- Job: hangs a toy cable car's cabin from a string and carries its drive; 50,000 a year.
- Datum: drive spindle's axis; x along the string, y up, z forward. String at z −8.
- Spindle journal 5.2 mm at the rear, tapering 0.5° a side toward the front, z −5.5 to 6.9.
- Two string wheels, bore 6.25, width 4.5, at (±58, 11.5), centred on the string.
- Belt pulley, bore 6.25, at (0, −38), z 5.3 to 14.7.
- Cabin's eye, bore 8.55, same axis, z −10 to −1.3; swings 40° each way, limited by a notch in the top of its front face, 2.5 mm deep, for a 3.2 mm lug.
- Retainer pins: 2.9 × 6.5 for wheels and pulley, 4.9 × 8 for the cabin.
- Slide switch 12.8 × 7.3 × 6 on an 18 × 1.6 base, from y 8.2, mid-depth z 1.25; cap screws 2.3 × 8 at (±14, 10).
- Striker rod, 4 mm, at y 18.3, z 2; slides 3 mm.
- Four 1.1 mm wires, switch to cabin.
- Load: 25 N down at the eye.

The interfaces lie along the string and 38 mm below the spindle, so the part is a T: a 124 mm beam and a 12.4 mm stem. At 50,000 a year it is moulded in ABS. A 1.5 mm web with rims on both faces gives stiffness without thick sections, except at the foot: there 3.7 mm of plastic surrounds the 5 mm bore, cools last and may sink.

Everything opens to the front or rear, so the mould needs no slides. Even the rod clips do: half hoops behind the rod, and a lipped bar between them in front.

The foot has two axles on one axis, 6 mm in front and 8.3 mm behind. The stem's rib ends in a lug on the rear axle, which stops the swing. The spindle bears over 11.9 mm in a bore that tapers with it, from 5.45 to 5.24 mm, which keeps it square under belt pull.

Retainers push into hexagonal bores with crush ribs. The switch drops into a pocket between two screw posts. Clips on the stem's sides guide the wires.

CAD program (build123d, mm):

```python
"""Carrier."""

from math import cos, radians, sin, tan
from build123d import *

WALL = 1.5
DRAFT, BORE_DRAFT, POCKET_DRAFT, SHUT_OFF = 2, 0.5, 1, 3
PLAY = 0.25  # on the diameter of a running fit
FLOAT = 0.3  # along a running fit
SLIP = 0.1  # on the diameter of the pilot that leads a push fit
LOCK_CRUSH, LOCK_RIB_D, LOCK_GRIP_L = 0.2, 0.6, 3.8  # on the diameter; a rib; back from the pin's tip
ROUND = 0.5  # on edges and in corners
LEAD = 0.4  # lead-in chamfers
CENTRES = 38  # from the spindle's axis down to the foot's axles
WHEEL_X, WHEEL_Y = 58, 11.5
ROD_Y = 18.3
CARRIER_Z = 8
ROD_Z = 10
UPPER_BELT_Z = 20.7
PILOT_D = 1.85
SCREW_BOSS_D = 4.8
BEAM_X, BEAM_TOP, TIP_Y, ROOT_Y, TIP_R = 62, 15.5, 8, -5, 2.5
STEM_W = 12.4
BEAM_FRONT, BEAM_REAR = 5, -1
WING_HOLES = [(23, 8, 9), (36, 9.3, 7), (47, 10.5, 5)]  # x, y, diameter
WHEEL_BOSS_D, STUB_D, STUB_CORE_D, STUB_CORE_Z = 7.6, 6, 4.6, -3.5
SPINDLE_BOSS_D, SPINDLE_BOSS_FRONT = 8.4, 6.6
AXLE_D, SWIVEL_D, SWIVEL_CORE_Z = 6, 8.3, 3.5
RIB_REAR = -2
SWING_LUG_W, SWING_LUG_REAR = 3.2, -3.5
CLIP_X, CLIP_L, HOOP_W, HOOP_R, CLIP_MOUTH, LIP_Z = 38, 15, 3, 3.5, 3.4, 3.6
WIRE_CLIP_Y, WIRE_CLIP_W, WIRE_CLIP_X, WIRE_SLOT_X, WIRE_SLOT_W, WIRE_SLOT_H = (-17, -22.5), 2.8, 10, 7.6, 2.4, 3.6
WIRE_HOLE_D, WIRE_HOLE_AT = 3, (7.2, 0.3)
POCKET_W, POCKET_Y, POCKET_REAR, POCKET_EAR_W, POCKET_EAR_H = 16, (3.4, 16), -4, 21.2, 5
POST_AT, POST_REAR = (14, 10), -3.5
REVERSER = (12.8, 7.3)  # body: length, depth
REVERSER_Y, REVERSER_Z = (9.8, 15.8), 1.25
REVERSER_BASE = (18, 1.6)
ROD_D = 4
RIM_W = 4
CAPSTAN_W = 5
JOURNAL_D = 5.2
WHEEL_W = 4.5
LOCK_PIN_D = 3
LOCK_PIN_L = 6.5
SWIVEL_PIN_D = 5
SWIVEL_PIN_L = 8
RIM_REAR = -2
EYE_D = 12
PLATE_T = 1.2
STUB_START, STUB_END = (WHEEL_W + FLOAT) / 2 - CARRIER_Z, -(WHEEL_W + FLOAT) / 2 - CARRIER_Z
AXLE_END = UPPER_BELT_Z + RIM_W / 2 + FLOAT - CARRIER_Z
SWIVEL_END = RIM_REAR - FLOAT - CARRIER_Z
CUT = Mode.SUBTRACT


def pair(x, y):
    return [(x, y), (-x, y)]


def mirrored(points):
    """An outline from its right half, which runs downward."""
    return [(-x, y) for x, y in points] + points[::-1]


def drafted(start, end, angle=DRAFT, mode=Mode.ADD, sketch=None, edge=0):
    """Extrudes the last sketch from one depth to another, narrowing by the draft angle; edge rounds the far end."""
    solid = extrude(sketch, amount=abs(end - start), taper=angle, mode=Mode.PRIVATE)
    if edge:
        solid = Compound([s.fillet(edge, s.faces().sort_by(Axis.Z)[-1].edges()) for s in solid.solids()])
    solid = Pos(Z=start) * (solid if end > start else solid.mirror(Plane.XY))
    return solid if mode == Mode.PRIVATE else add(solid, mode=mode)


def round_feature(d, start, end, at=((0, 0),), angle=DRAFT, mode=Mode.ADD, edge=0):
    """Round bosses or holes, d across at the start."""
    with BuildSketch() as circles:
        with Locations(*at):
            Circle(d / 2)
    drafted(start, end, angle, mode, circles.sketch, edge)


def square_feature(width, height, start, end, at=((0, 0),), angle=DRAFT, mode=Mode.ADD, edge=0):
    """Rectangular pads or pockets, of that size at the start."""
    with BuildSketch() as rectangles:
        with Locations(*at):
            Rectangle(width, height)
    drafted(start, end, angle, mode, rectangles.sketch, edge)


def peg(d, start, end, at=((0, 0),), angle=BORE_DRAFT):
    """Pins or axles with a lead-in at the end."""
    shoulder = end - LEAD * (1 if end > start else -1)
    round_feature(d, start, shoulder, at, angle)
    round_feature(d - 2 * abs(shoulder - start) * tan(radians(angle)), shoulder, end, at, 30)


def bore(d, mouth, floor, at=((0, 0),), angle=BORE_DRAFT, sides=0):
    """Round or hexagonal seats with a lead-in at the mouth."""
    for size, end, taper in ((d, floor, angle), (d + LEAD, mouth + LEAD * (1 if floor > mouth else -1), 30)):
        with BuildSketch() as section:
            with Locations(*at):
                RegularPolygon(size / 2, sides, major_radius=False) if sides else Circle(size / 2)
        drafted(mouth, end, taper, CUT, section.sketch)


def lock_bore(d, length, mouth, floor, at, ribs=3):
    """A hexagonal seat for a lock's pin of that length, with crush ribs that rise from its floor"""
    bore(d, mouth, floor, at, sides=6)
    r = (d - SLIP - LOCK_CRUSH + LOCK_RIB_D) / 2 - abs(floor - mouth) * tan(radians(BORE_DRAFT))
    turns = [radians(90 + 360 * k / ribs) for k in range(ribs)]
    start = mouth + (length - LOCK_GRIP_L) * (1 if floor > mouth else -1)
    peg(LOCK_RIB_D, floor, start, [(x + r * cos(a), y + r * sin(a)) for x, y in at for a in turns])


def carrier_outline(inset=0.0):
    with BuildSketch() as outline:
        Polygon(*mirrored([(BEAM_X, BEAM_TOP), (BEAM_X, TIP_Y), (STEM_W / 2, ROOT_Y), (STEM_W / 2, -CENTRES)]), align=None)
        fillet([v for v in outline.vertices() if v.Y > -CENTRES], TIP_R)
        with Locations((0, -CENTRES)):
            Circle(STEM_W / 2)
        if inset:
            offset(amount=-inset)
    return outline.sketch


def rod_clips():
    """Two half hoops behind the rod and a lipped bar in front of it, for each wing."""
    z, r, clips = ROD_Z - CARRIER_Z, (ROD_D + PLAY) / 2, pair(CLIP_X, ROD_Y)
    with BuildPart() as clip:
        with BuildSketch(Plane.YZ):
            with Locations((ROD_Y, z)):
                Circle(HOOP_R)
                Rectangle(2 * HOOP_R, HOOP_R, align=(Align.CENTER, Align.MIN), mode=CUT)
            Polygon((ROD_Y - HOOP_R, z), (ROD_Y + HOOP_R, z), (ROD_Y + HOOP_R - 0.1, BEAM_FRONT), (ROD_Y - HOOP_R, BEAM_FRONT), align=None)
            with Locations((ROD_Y, z)):
                Circle(r, mode=CUT)
            Polygon(*[(ROD_Y + y, depth) for y, depth in mirrored([(r, BEAM_FRONT + 1), (CLIP_MOUTH / 2, LIP_Z), (CLIP_MOUTH / 2, LIP_Z - 0.25), (r - 0.05, LIP_Z - 0.25), (r, z)])], align=None, mode=CUT)
        extrude(amount=BEAM_X, both=True)
        with BuildSketch():
            with Locations(*clips):
                Rectangle(CLIP_L, 4 * HOOP_R)
        front = drafted(z, BEAM_FRONT + 1, mode=Mode.PRIVATE)
        add(front + front.mirror(Plane.XY.offset(z)), mode=Mode.INTERSECT)
        hoops = [(x + side * CLIP_L / 2, y) for x, y in clips for side in (1, -1)]
        square_feature(2 * HOOP_W + 1, 2 * r + 0.3, BEAM_FRONT, z, hoops, mode=CUT)
        square_feature(CLIP_L - 2 * HOOP_W, 2 * HOOP_R, z - HOOP_R, z, pair(CLIP_X, BEAM_TOP + 0.1 + HOOP_R), SHUT_OFF, CUT)
    return clip.part


wheels, swivel, posts = pair(WHEEL_X, WHEEL_Y), [(0, -CENTRES)], pair(*POST_AT)
pocket, pocket_h = [(0, sum(POCKET_Y) / 2)], POCKET_Y[1] - POCKET_Y[0]
ears = [(0, REVERSER_Y[0] - REVERSER_BASE[1] / 2)]
clips = rod_clips()
with BuildPart() as carrier:
    # Web with a rim on both faces, and the graded holes
    for rim, floor in ((BEAM_FRONT, WALL), (BEAM_REAR, 0)):
        drafted(0, rim, sketch=carrier_outline())
        with BuildSketch():
            add(carrier_outline(WALL - 0.1))
            Rectangle(2 * WHEEL_X, 4 * CENTRES, mode=Mode.INTERSECT)
        drafted(rim, floor, mode=CUT, edge=ROUND)
    for x, y, d in WING_HOLES:
        round_feature(d, WALL, 0, pair(x, y), mode=CUT)
    square_feature(WALL, CENTRES, 0, BEAM_REAR, [(0, -CENTRES / 2)])
    square_feature(WALL, CENTRES - EYE_D / 2, 0, RIB_REAR, [(0, (EYE_D / 2 - CENTRES) / 2)])
    add(clips)
    # Hollow stubs of the side wheels
    round_feature(WHEEL_BOSS_D, 0, BEAM_FRONT, wheels)
    round_feature(WHEEL_BOSS_D, 0, STUB_START, wheels, POCKET_DRAFT)
    peg(STUB_D, STUB_START, STUB_END, wheels)
    round_feature(STUB_CORE_D, BEAM_FRONT, STUB_CORE_Z, wheels, POCKET_DRAFT, CUT)
    lock_bore(LOCK_PIN_D, LOCK_PIN_L, STUB_END, STUB_CORE_Z, wheels)
    # Pocket of the reversing switch, open to the front and the top, between two screw posts
    square_feature(POCKET_W, pocket_h, 0, POCKET_REAR, pocket)
    square_feature(POCKET_W, POCKET_Y[1] - ears[0][1], 0, BEAM_FRONT, [(0, (POCKET_Y[1] + ears[0][1]) / 2)])
    for end in (POCKET_REAR, BEAM_FRONT):
        square_feature(POCKET_EAR_W, POCKET_EAR_H, 0, end, ears)
    round_feature(SCREW_BOSS_D, 0, BEAM_FRONT, posts, POCKET_DRAFT)
    round_feature(SCREW_BOSS_D - 0.3, 0, POST_REAR, posts, edge=ROUND)
    bore(PILOT_D, BEAM_FRONT, POST_REAR + PLATE_T, posts)
    floor = REVERSER_Z - REVERSER[1] / 2 - 0.1
    square_feature(REVERSER[0] + 0.5, pocket_h, BEAM_FRONT, floor, [(0, pocket[0][1] + WALL)], POCKET_DRAFT, CUT)
    square_feature(REVERSER_BASE[0] + 0.5, REVERSER_BASE[1] + 0.4, BEAM_FRONT, floor, ears, POCKET_DRAFT, CUT)
    round_feature(WIRE_HOLE_D, WALL, 0, pair(*WIRE_HOLE_AT), mode=CUT)
    # Bearing of the capstan spindle
    round_feature(SPINDLE_BOSS_D, 0, SPINDLE_BOSS_FRONT, angle=POCKET_DRAFT)
    round_feature(SPINDLE_BOSS_D, 0, CAPSTAN_W / 2 + 0.2 - CARRIER_Z, angle=POCKET_DRAFT)
    bore(JOURNAL_D + PLAY, CAPSTAN_W / 2 + 0.2 - CARRIER_Z, SPINDLE_BOSS_FRONT)
    # Coaxial axles of the large pulley and the swivel
    round_feature(STEM_W - WALL, 0, BEAM_FRONT, swivel)
    round_feature(STEM_W - WALL, 0, BEAM_REAR, swivel)
    peg(AXLE_D, BEAM_FRONT, AXLE_END, swivel)
    peg(SWIVEL_D, BEAM_REAR, SWIVEL_END, swivel)
    # The stem's rib ends in a lug on the swivel axle, which stops the cabin before its wires draw tight
    square_feature(SWING_LUG_W, EYE_D / 2 + 1, 0, SWING_LUG_REAR, [(0, (EYE_D / 2 + 1) / 2 - CENTRES)])
    lock_bore(LOCK_PIN_D, LOCK_PIN_L, AXLE_END, BEAM_FRONT, swivel)
    lock_bore(SWIVEL_PIN_D, SWIVEL_PIN_L, SWIVEL_END, SWIVEL_CORE_Z, swivel, 6)
    # Wire clips on the stem: the upper ones open to the front, the lower ones to the rear
    upper, lower = WIRE_CLIP_Y
    reach = WIRE_CLIP_X - STEM_W / 2 + 1
    for y, end in ((upper, WIRE_SLOT_H), (upper, -PLATE_T), (lower, BEAM_FRONT - 0.2)):
        square_feature(reach, WIRE_CLIP_W, 0, end, pair(WIRE_CLIP_X - reach / 2, y))
    square_feature(WIRE_SLOT_W, WIRE_CLIP_W + 1, WIRE_SLOT_H, 0, pair(WIRE_SLOT_X, upper), mode=CUT)
    square_feature(WIRE_SLOT_W, WIRE_CLIP_W + 1, 0, WIRE_SLOT_H, pair(WIRE_SLOT_X, lower), mode=CUT)

result = carrier.part
```
